- The belt pulley on a servo motor's shaft has no shoulder behind it. This part must stop it from moving along the shaft in either direction.
- Shaft end: 38 mm across, with an M12 thread in its centre.
- Pulley: its hub face is level with the shaft's end, at the bottom of a round recess 75 mm wide and 23.5 mm deep. The hub is steel, 33 mm thick. Its keyway reaches out to 22.3 mm radius at 0°.
- Torque goes through the key; only small axial forces from belt drift arrive here, reversing and with vibration.
- All heads must stay inside the recess.
- Oil mist; 1,500 a year.

A plain end washer would only stop the pulley from coming off; it could still creep toward the motor. This disc is therefore screwed to both neighbours: to the shaft through a 14 mm centre hole for the M12 screw, and to the pulley through three 6.6 mm holes for M6.

The three holes sit at 27 mm radius, at 60°, 180° and 300°, clear of the keyway and of the centre screw's washer. At 72 mm the disc drops into the recess with 1.5 mm all round.

It is 5 mm thick, stiff enough to bridge shaft and hub, and leaves 18.5 mm of the recess for lock washer and screw head. Flat faces and round holes need nothing more than laser cutting in S235. It is tumbled and blackened against rust.

CAD program (FreeCAD, mm):

```python
"""Pulley retainer."""

import FreeCAD as App
import Part
from FreeCAD import Vector
from math import cos, radians, sin

CLEAR = {3: 3.4, 4: 4.5, 5: 5.5, 6: 6.6, 8: 9, 10: 11, 12: 14}
RETAINER_D = 72
RETAINER_T = 5
RETAINER_R = 27
RETAINER_AT = (60, 180, 300)


def polar(r, angle):
    return r * cos(radians(angle)), r * sin(radians(angle))


disc = Part.makeCylinder(RETAINER_D / 2, RETAINER_T)
disc = disc.cut(Part.makeCylinder(CLEAR[12] / 2, RETAINER_T + 2, Vector(0, 0, -1)))
for a in RETAINER_AT:
    x, y = polar(RETAINER_R, a)
    disc = disc.cut(Part.makeCylinder(CLEAR[6] / 2, RETAINER_T + 2, Vector(x, y, -1)))

result = disc
Part.show(result)
```
